A card stack rides up and down on a carriage guided by two upright rods, 80 mm apart. I need the rod: two to a machine, 120 a year.

The carriage is 30 mm high and travels 107 mm. At each end it stops on a rubber bumper 4 mm high, one on the floor plate and one under the lid. Each rod runs in two sintered bushes with a 10 mm bore, 20 mm apart between centres. Floor and lid are 3 and 2 mm sheet, with a 4.5 mm hole on each rod's axis, and the rods also hold the lid at its height. The stack hangs out to the front and puts up to 3 N m of tipping moment on each rod. The platform under it reaches about 270 mm out from the rods, so tilt shows there. Dry, dusty, no regular oiling.

The length follows from what has to fit between floor and lid: 30 + 107 + 4 + 4 = 145 mm. Because the rod's square ends also set the lid's height, both are faced to length.

I use 10 mm hardened and ground shafting. The surface is ready for the bushes and resists wear from dust, and only the ends need work. The bending stress is at most 3,000 / 98 = 31 MPa. The tilt is greatest with the carriage at an end of its travel: about 0.0009 rad, or 0.25 mm at the platform's far edge, so 10 mm is stiff enough.

Each end has an M4 thread 10 mm deep, for a screw through the sheet's 4.5 mm hole. There is no flange or nut in the carriage's way. Chamfers of 0.4 mm let the bushes slide on without being scraped.

CAD program (build123d, mm):

```python
"""Lift rod."""

from build123d import *

UP, DOWN = (0, 0, 1), (0, 0, -1)
RIGHT, LEFT = (1, 0, 0), (-1, 0, 0)
BACK = (0, 1, 0)
PITCH = {2: 0.4, 2.5: 0.45, 3: 0.5, 4: 0.7, 6: 1, 22: 1.5}
LEAD_IN = 0.4
ROD_D = 10
ROD_L = 145
ROD_THREAD = 10


def at(point, z=UP, x=None):
    """The place whose z axis points along z."""
    return Plane(origin=point, x_dir=x or (BACK if z in (RIGHT, LEFT) else RIGHT), z_dir=z).location


def pins(points, way, d, length, mode=Mode.ADD):
    with Locations(*[at(p, way) for p in points]):
        Cylinder(d / 2, length, align=(Align.CENTER, Align.CENTER, Align.MIN), mode=mode)


def drill(points, way, d, depth):
    pins(points, way, d, depth, Mode.SUBTRACT)


def tap(points, way, m, depth):
    """Blind threads, with two pitches of core hole below them."""
    drill(points, way, m, depth)
    drill(points, way, m - PITCH[m], depth + 2 * PITCH[m])


def turned(*profile, mode=Mode.ADD):
    """A body of revolution about z, from (diameter, z) points."""
    with BuildSketch(Plane.XZ) as half:
        Polygon(*[(d / 2, z) for d, z in profile], align=None)
    revolve(half.sketch, Axis.Z, mode=mode)


def ground_shaft(d, length):
    turned((0, 0), (d - 2 * LEAD_IN, 0), (d, LEAD_IN), (d, length - LEAD_IN), (d - 2 * LEAD_IN, length), (0, length))


with BuildPart() as guide:
    ground_shaft(ROD_D, ROD_L)
    tap([(0, 0, 0)], UP, 4, ROD_THREAD)
    tap([(0, 0, ROD_L)], DOWN, 4, ROD_THREAD)

result = guide.part
```
